Five equal discs, stacked, make up 15 mm of the height of a toy's millstone. They turn, the lowest two inside a fixed 40 mm bore. With the stone's axis as datum, this passes through or into the stack:

- two upright keys at (0, ±10), 3 mm along x and 8 along y, which line up the discs
- four 2.3 mm screws at (±7.8, ±7.8), which clamp the stack
- a screw head on the axis, 4.4 mm across and 1.9 high, that stands up into the lowest disc
- the 3 mm leg of a crank pin at (12.5, 0), which reaches 9 mm down from the top

If a child leans on the mechanism, the foot of that leg presses sideways with about 60 N. The discs should steady it, but it has to drop in by hand. A child does the stacking, so the discs should be hard to fit wrongly. We use 100,000 a year, indoors.

A child will pick these discs up in any order and either way round, so I make all five alike and symmetrical. Although the pin has one leg, there are two holes for it, at x = ±12.5. A disc that is turned half round or over still fits.

Each is 35 mm across, cut by laser from 3 mm plywood, and leaves 2.5 mm to the bore. The key slots are 3.2 x 8.2 mm, which guides the discs without pressing. The screws pass freely through 2.5 mm holes, since they must clamp the stack and not grip in it. A 5.4 mm centre hole clears the screw head by 0.5 mm all round.

The leg's holes are 3.25 mm. Should its foot bear on one disc alone, 60 N on 3 x 3 mm is about 7 MPa. At least 3.3 mm of wood stands outside both the leg's holes and the key slots.

CAD program (CadQuery, mm):

```python
"""Stone disc."""

import cadquery as cq

T = 3  # bought at 2.9 to 3.1
PLAY = 0.25  # of the crank pin's leg in its hole
STONE_D = 35
STONE_SCREW_CIRCLE = 22
KEY_R = 10
KEY_W = 8
KEY_PLAY = 0.2
SCREW_HOLE = 2.5
HEAD_ROOM = 5.4
CRANK_R = 12.5
PIN_D = 3  # the crank pin's leg

KEYS = [(0, side * KEY_R) for side in (-1, 1)]

disc = (
    cq.Workplane("XY")
    .circle(STONE_D / 2)
    .extrude(T)
    .faces(">Z")
    .workplane()
    .polarArray(STONE_SCREW_CIRCLE / 2, 45, 360, 4)
    .hole(SCREW_HOLE)
    .pushPoints([(0, 0)])
    .hole(HEAD_ROOM)  # for the centre screw's head
    .pushPoints(KEYS)
    .rect(T + KEY_PLAY, KEY_W + KEY_PLAY)
    .cutThruAll()
    .pushPoints([(CRANK_R, 0), (-CRANK_R, 0)])  # steadies the crank pin's leg, whichever way round the disc lies
    .hole(PIN_D + PLAY)
)

result = disc
```
